One half of a robot's elbow holds the servo; the other half is a fork with cheeks 44.4 mm apart inside (44.0 at the bearing's boss). Take the module's end face as datum: the hinge is 50.8 mm from it, and a board with sockets on its struts fills the first 3.2 mm, fixed by M2 screws 36.9 mm from the centre on both axes. The servo is 40 × 20 × 35.5 mm, with its output on the hinge, 30 mm from its far end. Its bottom is 16.7 mm to one side of centre, and its far lug's holes are 34 mm from the output. On that side a 15 mm pin spigot, held by an M3 screw, carries the fork's bearing. The joint swings 90° each way, holds up to 1.6 N m for 2 s, and sees 0.9 N m of twist about the leg. Ten a year.

The servo's case is a long lever against hinge torque, so it sits in a close pocket, 0.2 mm clear and open at the hinge end. The 3 mm side walls hold it from the hinge to 19.8 mm below; farther down the block is hollowed out wider. Two 2.9 mm screws through the far lug into a 7.5 mm web keep the servo in, and take torque too: in the lug's 3.2 mm holes they have only 0.15 mm of play, 34 mm from the hinge, so they bear before the lower ends of the walls do. That is up to 1.6 / 0.034 = 47 N, or 24 N per screw. Over 4.7 mm of full thread it presses on the web with less than 2 MPa, which PLA bears easily.

Around the servo the block is 42.2 mm wide, which leaves 1.1 mm to each cheek and 0.7 mm at the bearing's boss. Below, it flares to four feet over the face's screws. There 0.9 N m of twist is only 0.9 / (4 × 0.0369) = 6 N per screw. Arches between the feet and cuts around the socket places keep the plugs reachable, and a 13 mm window lets the leads through.

A round boss on the hinge, beside the servo's bottom, takes the pin's spigot and its M3 insert.

It is printed in PLA on its feet, in 0.1 mm layers, with supports under the arches, the web and the two 3.3 mm ledges where the pocket's side walls begin.

The model, in build123d:

```python
"""Elbow bracket."""

import math
from build123d import *

PITCH = 101.6
HALF = PITCH / 2
FACE = 3.2
SCREW_R = 36.9
SITE_ACROSS, SITE_ALONG, SITE_PLAY = 34.7, 15, 0.3  # two places for a socket on each strut
M2_INSERT, M3_INSERT, INSERT_DEPTH = 3, 4, 3.5  # heat-set inserts
SOCKET_T = 5.5
SOCKET_W = 10
SERVO_FAR = 30
SERVO_W = 20
SERVO_TOP = 35.5
LUG_Z = 27
FAR_LUG, NEAR_LUG = ([(x, y) for y in (-5, 5)] for x in (-34, 14))  # standard servo, 48 x 10
COLLAR_D = 13
HORN_Z = 43.5
POCKET_PLAY = 0.2
FOOT_IN = 32.5
FOOT_OUT = 40.3
CHEEK_OUT = 26.8
BLOCK_X, BLOCK_Y, BLOCK_Z = 21.1, 13.2, 37
BRACKET_OUTSIDE = [(8.5, FOOT_OUT, FOOT_OUT, 33.4, 4), (13, 34.6, 36.6, 30.6, 6), (19, 29.5, 30.6, 28, 9), (27, 24.2, 22.5, 25.8, 9), (33, 21.7, 16.5, 24.3, 5),
                   (BLOCK_Z, BLOCK_X, BLOCK_Y, 23.2, 2)]
BRACKET_INSIDE = [(8, FOOT_IN, FOOT_IN, 29.3, 4), (13, 29, 30.5, 26.6, 5), (19, 25, 25.2, 24.3, 7), (27, 19.8, 17.3, 22, 7), (31, 17.3, 13.5, 19.8, 3)]
BRACKET_ARCH, BRACKET_EYE, BRACKET_WINDOW = (19, 14), (8.5, 5, 17), (13, 13, 23)
LUG_WEB, LUG_WEB_Z, LUG_PILOT = 7.5, 12.5, 2.3
ELBOW_SERVO_X = HORN_Z - CHEEK_OUT  # the servo's bottom
IDLER = (15, 21, 4)  # ball bearing 6702
IDLER_SPIGOT = 0.6
UP = (Align.CENTER, Align.CENTER, Align.MIN)
DOWN = (Align.CENTER, Align.CENTER, Align.MAX)
CORNERS = (0, 90, 180, 270)


def turned(points, angle):
    c, s = math.cos(math.radians(angle)), math.sin(math.radians(angle))
    return [(u * c - v * s, u * s + v * c) for u, v in points]


def all_round(points):
    """The points of one corner, at all four."""
    return [p for angle in CORNERS for p in turned(points, angle)]


def both_sides(points):
    """A half profile with its mirror image."""
    return [*points, *[(-u, z) for u, z in reversed(points) if u]]


def rounded(points, radius, between=(-1000, 1000)):
    """A polygon whose corners between two heights are rounded."""
    with BuildSketch() as sketch:
        Polygon(*points, align=None)
        fillet([v for v in sketch.vertices() if between[0] < v.Y < between[1]], radius)
    return sketch.sketch


SCREWS = all_round([(SCREW_R, 0)])
SITES = [Rot(0, 0, 45 + angle) * Pos(SITE_ACROSS, side * SITE_ALONG) for angle in CORNERS for side in (-1, 1)]


def arches(size):
    """The openings between a bracket's four feet."""
    with BuildPart() as tunnel:
        for angle in (45, 135):
            with BuildSketch(Plane.XZ.rotated((0, 0, angle))):
                with Locations((0, FACE)):
                    Ellipse(*size)
            extrude(amount=HALF, both=True)
    return tunnel.part


def flowing(sections, foot, top=None):
    """A loft through rounded eight-sided sections, carried straight on down to its foot and up to its top."""
    def section(z, x, y, diagonal, radius):
        reach = diagonal * math.sqrt(2)
        return Pos(0, 0, z) * rounded(both_sides([(reach - y, -y), (x, x - reach), (x, reach - x), (reach - y, y)]), radius)

    skins = [section(*sizes) for sizes in sections]
    with BuildPart() as solid:
        loft(skins)
        extrude(skins[0], amount=sections[0][0] - foot, dir=(0, 0, -1))
        if top:
            extrude(skins[-1], amount=top - sections[-1][0], dir=(0, 0, 1))
    return solid.part


def socket_room():
    """Keeps a bracket's feet clear of the sockets on its face."""
    with BuildPart() as room:
        with Locations(*SITES):
            Box(SOCKET_T + 2 * SITE_PLAY, SOCKET_W + 2 * SITE_PLAY, HALF / 2, align=UP)
    return room.part


def idler_socket():
    """Spigot recess and insert hole for the idler pin, mouth at z = 0."""
    with BuildPart() as hole:
        Cylinder(IDLER[0] / 2 + 0.1, IDLER_SPIGOT, align=DOWN)
        Cylinder(M3_INSERT / 2, 5, align=DOWN)
    return hole.part


outside, inside = flowing(BRACKET_OUTSIDE, FACE, HALF), flowing(BRACKET_INSIDE, 0)
openings, socket, sockets = arches(BRACKET_ARCH), idler_socket(), socket_room()
lug_x, pocket_z = ELBOW_SERVO_X - LUG_Z, HALF - SERVO_FAR - POCKET_PLAY
pocket_x = ELBOW_SERVO_X + POCKET_PLAY
with BuildPart() as web:  # the servo's far lug is screwed to it
    with Locations((lug_x + LUG_WEB / 2, 0, LUG_WEB_Z)):
        Box(LUG_WEB, PITCH, pocket_z - LUG_WEB_Z, align=UP)
with BuildPart() as room:
    add(inside)
    with BuildSketch(Plane.XZ):
        with Locations((0, BRACKET_WINDOW[2])):
            RectangleRounded(*BRACKET_WINDOW[:2], 3)
    extrude(amount=HALF, both=True)
    add(web.part, mode=Mode.SUBTRACT)
with BuildPart() as bracket:
    add(outside)
    add([room.part, openings, sockets], mode=Mode.SUBTRACT)
    with BuildSketch(Plane.YZ.offset(pocket_x)):
        with Locations((0, HALF)):
            Circle(BLOCK_Y - 2)
    extrude(amount=BLOCK_X - pocket_x)
    with Locations((ELBOW_SERVO_X - SERVO_TOP / 2, 0, pocket_z)):
        Box(SERVO_TOP + 2 * POCKET_PLAY, SERVO_W + 2 * POCKET_PLAY, PITCH, align=UP, mode=Mode.SUBTRACT)
    with BuildSketch(Plane.YZ):
        with Locations((0, HALF)):
            Circle(COLLAR_D / 2 + 0.5)
        with Locations((0, BRACKET_EYE[2])):
            Ellipse(*BRACKET_EYE[:2])
    extrude(amount=-HALF, mode=Mode.SUBTRACT)
    with BuildSketch(Plane.YZ.offset(pocket_x)):
        with Locations((0, BRACKET_EYE[2])):
            Ellipse(*BRACKET_EYE[:2])
    extrude(amount=HALF, mode=Mode.SUBTRACT)
    add(web.part & outside)
    with BuildSketch(Plane.YZ.offset(lug_x)):
        with Locations(*[(y, HALF + x) for x, y in FAR_LUG]):
            Circle(LUG_PILOT / 2)
    extrude(amount=LUG_WEB, mode=Mode.SUBTRACT)
    add(Pos(BLOCK_X, 0, HALF) * Rot(0, 90, 0) * socket, mode=Mode.SUBTRACT)
    with Locations(*[(x, y, FACE) for x, y in SCREWS]):
        Cylinder(M2_INSERT / 2, INSERT_DEPTH, align=UP, mode=Mode.SUBTRACT)

result = bracket.part
```
